On the underside of a moulded polyethylene spray tank, a stirrer unit must come off for cleaning without wearing out the tank, so a permanent ring, one per tank and 40 a year, goes round its opening. The tank's floor is 6 mm thick with a 132 mm hole, and the deck below leaves a round space of 184 mm. From below comes the stirrer's flange, 172 mm across, with six M5 screws on a 150 mm circle and a plug 119.6 mm in diameter and 18 mm long, whose 3.5 mm O-ring sits 7 to 12 mm above the flange's face; the full tank's head of 0.05 bar pushes on it, and the liquid holds crop chemicals.

The joint to the tank must never leak, so the ring is HDPE like the tank and is spin-welded to its floor. It is turned from thick-walled pipe, which wastes less than a solid disc.

A spigot of 131.8 mm centres it in the 132 mm hole and fills the 6 mm wall. The flange outside is 172 mm, which gives a weld face of about 9,500 mm². The head pushes with only 0.005 MPa × 11,300 mm² = 57 N.

The bore is 120 mm, a close fit for the plug, and has a long lead at its lower edge so that the O-ring enters without being cut.

Polyethylene threads creep and wear, so the six holes are 6 mm for knurled M5 inserts. They are 12 mm deep in a 16 mm flange. The 4 mm left above them keeps the liquid away from the screws.

CAD program (OpenSCAD, mm):

```openscad
// Agitator ring. Spin-welded under the tank's floor, which is z = 0.

$fn = 96;

TANK_WALL = 6;
STIR_HOLE_D = 132;
STIR_BORE = 120;
STIR_RING_D = 172;
STIR_RING_T = 16;
STIR_PCD = 150;

eps = 0.01;

module bolt_circle(d, count, start = 0) {
    for (k = [0 : count - 1])
        rotate([0, 0, start + 360 * k / count])
            translate([d / 2, 0, 0])
                children();
}

a = STIR_BORE / 2;
pilot = STIR_HOLE_D / 2 - 0.1;
r = STIR_RING_D / 2;

difference() {
    // The half section (radius, z) of a turned piece.
    rotate_extrude($fn = 360)
        polygon([
            [a + 1, -STIR_RING_T],
            [r - 1, -STIR_RING_T],
            [r, 1 - STIR_RING_T],
            [r, 0],
            [pilot, 0],
            [pilot, TANK_WALL - 1],
            [pilot - 1, TANK_WALL],
            [a, TANK_WALL],
            [a, 3 - STIR_RING_T]
        ]);

    // for M5 inserts
    bolt_circle(STIR_PCD, 6)
        translate([0, 0, -STIR_RING_T - eps])
            cylinder(d = 6, h = 12 + eps);
}
```
